This upright spindle turns 28 finger cutters at 5,800 r/min in a dusty joinery. Heights are in mm from the machine's deck.

- 205 to 241: two 6011 bearings, bore 55, held from below by an M55x2 slotted nut and tab washer.
- 12 to 30: one 6208, bore 40.
- -125 to -11: belt drum, bore 35, key 10 x 8 x 50. A spacer fills the gap to the 6208; an M30x1.5 slotted nut and tab washer sit below.
- 245 to 255: fixed lid, bore 66.6.
- From 263: flinger, cutters and collar, bore 50, ending at 406; the collar's top 4 mm narrows to bore 31. A 1.2 tanged washer and a left-hand M30x1.5 nut, 26 high, clamp them. The operator holds the spindle from above meanwhile.

Free height is -146 to 456. A stalled motor gives 27 N m, which is 340 N at the cutters' rim, centred at 341. Yearly need: 150.

The bores of the bearings and cutters fix the seats, and they leave a stiff shaft. Taken as 48 mm throughout, the shaft bends 340 x 118² x 320 / (3 x 210,000 x 260,000) = 0.009 mm at the middle of the cutters.

It is turned from C45, hardened to 25 HRC, ground on its seats and balanced for 5,800 r/min.

A 66 mm collar from 241 to 263 mm lies above the upper bearings as their stop, and carries the flinger. Under it the seats get smaller, so bearings, spacer and drum all go on from the lower end. The 35 mm seat runs 2 mm into the spacer, so the lower nut clamps drum, spacer and bearing together against the 48 mm shoulder.

Each thread has a slot for its washer's tab. Above the cutter nut a 24 mm nose with flats 19 mm apart takes the holding spanner. Overall length is 590 mm.

The model, in build123d:

```python
"""Spindle."""

from build123d import *

RELIEF = (2, 0.3)
CUTTER_BORE = 50
TOP_BEARING, LOW_BEARING = (55, 66.2, 90, 18), (40, 52.8, 80, 18)  # 6011 and 6208: bore, inner ring, outside, width
TOP_BEARING_Z = 205
LOW_BEARING_Z = 12
SPINDLE_BODY = 48
BEARING_THREAD_Z = 188
BEARING_NUT = (55, 2, 75, 11)
PULLEY_NUT = (30, 1.5, 45, 7)
BEARING_TAB = (81, 8, 25)
PULLEY_TAB = (49, 5, 12.5)
TAB_SLOT_DEPTH = 5
SHOULDER_D, SHOULDER_Z = 66, 263
COLLAR_TOP = 406
SPINDLE_THREAD = 30
SPINDLE_PITCH = 1.5
SPINDLE_ENDS = (-140, 450)
NOSE_Z, NOSE_D, NOSE_FLATS = 438, 24, 19  # a spanner holds the spindle here while the cutter nut is turned
CUTTER_TAB = (50, 7, 12.5, 1.2)
PULLEY_Z = (-125, -11)
PULLEY_BORE = 35
PULLEY_KEY = (10, 8, 50, 5)
CUT = Mode.SUBTRACT


def span(size, middle=0):
    return middle - size / 2, middle + size / 2


def block(xs, ys, zs, mode=Mode.ADD):
    with Locations((min(xs), min(ys), min(zs))):
        Box(*(abs(b - a) for a, b in (xs, ys, zs)), align=Align.MIN, mode=mode)


def turned(profile, mode=Mode.ADD):
    """A profile of (diameter, z), revolved about z."""
    with BuildSketch(Plane.XZ) as sketch:
        Polygon(*[(d / 2, z) for d, z in profile], align=None)
    revolve(sketch.sketch, Axis.Z, mode=mode)


def shaft(start, steps, lead_in=1.0):
    """Steps of (diameter, z at which it ends), chamfered at both ends."""
    profile, z = [(0, start), (steps[0][0] - 2 * lead_in, start)], start + lead_in
    for d, end in steps:
        profile += [(d, z), (d, end)]
        z = end
    turned(profile[:-1] + [(d, z - lead_in), (d - 2 * lead_in, z), (0, z)])


def relieved(d, shoulder, end):
    """The steps of a seat that is ground up to a shoulder, at one of its ends."""
    width, depth = RELIEF
    return [(d, end - width), (d - 2 * depth, end)] if shoulder == end else [(d - 2 * depth, shoulder + width), (d, end)]


def undercut(d, pitch):
    """The diameter of a thread's relief, DIN 76."""
    return round(d - 1.5 * pitch, 1)


def slots(plane, points, length, width, amount, turn=0, mode=CUT):
    with BuildSketch(plane) as sketch:
        with Locations(*points):
            SlotOverall(length, width, rotation=turn)
    extrude(sketch.sketch, amount=amount, mode=mode)


def key_seat(d, key, z):
    """A DIN 6885 seat on the +x side of a shaft."""
    width, height, length, depth = key
    slots(Plane.YZ.offset(d / 2 - depth), [(0, z)], length, width, height, 90)


def spanner_flats(across, zs):
    for x in span(2 * across):
        block(span(across, x), span(2 * across), zs, CUT)


def spindle_steps():
    pulley, low, top = PULLEY_Z[1] + 2, LOW_BEARING_Z + LOW_BEARING[3], TOP_BEARING_Z + 2 * TOP_BEARING[3]
    return [(PULLEY_NUT[0], PULLEY_Z[0]), (undercut(*PULLEY_NUT[:2]), PULLEY_Z[0] + 3),  # KM 6 thread
            *relieved(PULLEY_BORE - 0.02, pulley, pulley),  # keyed shaft 35
            *relieved(LOW_BEARING[0] + 0.01, low, low),  # shaft seat 6208
            (SPINDLE_BODY, BEARING_THREAD_Z),
            (BEARING_NUT[0], TOP_BEARING_Z - 1), (undercut(*BEARING_NUT[:2]), TOP_BEARING_Z + 3),  # KM 11 thread
            *relieved(TOP_BEARING[0] + 0.01, top, top),  # shaft seat 6011
            (SHOULDER_D, SHOULDER_Z),
            *relieved(CUTTER_BORE - 0.02, SHOULDER_Z, COLLAR_TOP - 5),
            (undercut(SPINDLE_THREAD, SPINDLE_PITCH), COLLAR_TOP - 2), (SPINDLE_THREAD, NOSE_Z), (NOSE_D, SPINDLE_ENDS[1])]


def tab_slot(tab, start, end):
    """A washer's slot along a thread: floor, width, length and middle."""
    width = tab[1] + 1
    return tab[2] - 0.5, width, end - start + width, (start + end) / 2


def tab_seat(floor, width, length, middle):
    slots(Plane.YZ.offset(floor), [(0, middle)], length, width, TAB_SLOT_DEPTH, 90)


def spindle_slots():
    return [tab_slot(PULLEY_TAB, SPINDLE_ENDS[0], PULLEY_Z[0]), tab_slot(BEARING_TAB, BEARING_THREAD_Z, TOP_BEARING_Z), tab_slot(CUTTER_TAB, COLLAR_TOP, NOSE_Z)]


with BuildPart() as spindle:
    shaft(SPINDLE_ENDS[0], spindle_steps(), SPINDLE_PITCH)
    chamfer(spindle.edges().filter_by(GeomType.CIRCLE).sort_by_distance((SPINDLE_THREAD / 2, 0, NOSE_Z))[0], SPINDLE_PITCH)
    spanner_flats(NOSE_FLATS, (NOSE_Z, SPINDLE_ENDS[1]))
    key_seat(PULLEY_BORE, PULLEY_KEY, sum(PULLEY_Z) / 2)
    for slot in spindle_slots():
        tab_seat(*slot)

result = spindle.part
```
